The upper leaf of a sliding door is a clear acrylic pane, 3 mm thick, 890 mm wide and 220 mm high, held only at its sides. Its free bottom edge needs stiffening on the inner face, so that a 10 N push at mid-width doesn't close the 5.5 mm gap to the leaf in front. Metal side pieces on the pane leave 792 mm between them. A moving plate of the machine passes 23 mm behind the pane's inner face. The room varies by 20 K, the inside is lit by a germicidal lamp, and hands reach under this edge. Build rate is 150 a year, one per door.

A bar standing on edge behind the pane adds the most stiffness for its weight. I make it 18 mm deep and 8 mm thick, which leaves 5 mm to the moving plate. Bonded to the pane, the section has about 17,000 mm⁴. As the bar sits at one edge of the pane, the section bends askew, and only 17,400 − 131,600² / 3,990,000 = about 13,000 mm⁴ of that counts (131,600 is its product of inertia, 3,990,000 its second moment in the plane of the pane). A push of 10 N over 890 mm then bends it 10 × 890³ / (48 × 3,000 × 13,000) = 3.8 mm, within the gap.

The material is the same UV-blocking acrylic as the pane. An aluminium bar would grow about 0.7 mm less over 790 mm and 20 K, and would strain the bond or bow the pane.

It is laser-cut from 8 mm sheet, 790 mm long, so 1 mm stays free at each end. The two free corners are rounded to 10 mm for the hands.

The part in build123d (millimetres):

```python
"""Door rib. Stiffens the upper leaf from inside, where it backs the lower one"""

from build123d import *

stile_in = 396
rib_t = 8
door_rib_out = 18


def outline(*corners):
    """A sketch through corners (a, b) or (a, b, radius)."""
    with BuildSketch() as sketch:
        with BuildLine():
            Polyline([c[:2] for c in corners], close=True)
        make_face()
        for a, b, r in (c for c in corners if len(c) > 2):
            fillet(sketch.vertices().sort_by_distance((a, b, 0))[0], r)
    return sketch.sketch


def symmetric(*half):
    """The corners of an outline from those of its right half."""
    return [*half, *((-c[0], *c[1:]) for c in reversed(half))]


def prism(sketch, axis, span, mode=Mode.ADD):
    """Extrudes a sketch in (y, z), (x, z) or (x, y) over a span of the third axis."""
    low, high = sorted(span)
    plane = {"x": Plane.YZ.offset(low), "y": Plane.XZ.offset(-high), "z": Plane.XY.offset(low)}[axis]
    add(extrude(plane * sketch, high - low, dir=plane.z_dir, mode=Mode.PRIVATE), mode=mode)


depth = door_rib_out

with BuildPart() as part:
    prism(outline(*symmetric((stile_in - 1, 0), (stile_in - 1, depth, 10))), "z", (0, rib_t))

result = part.part
```
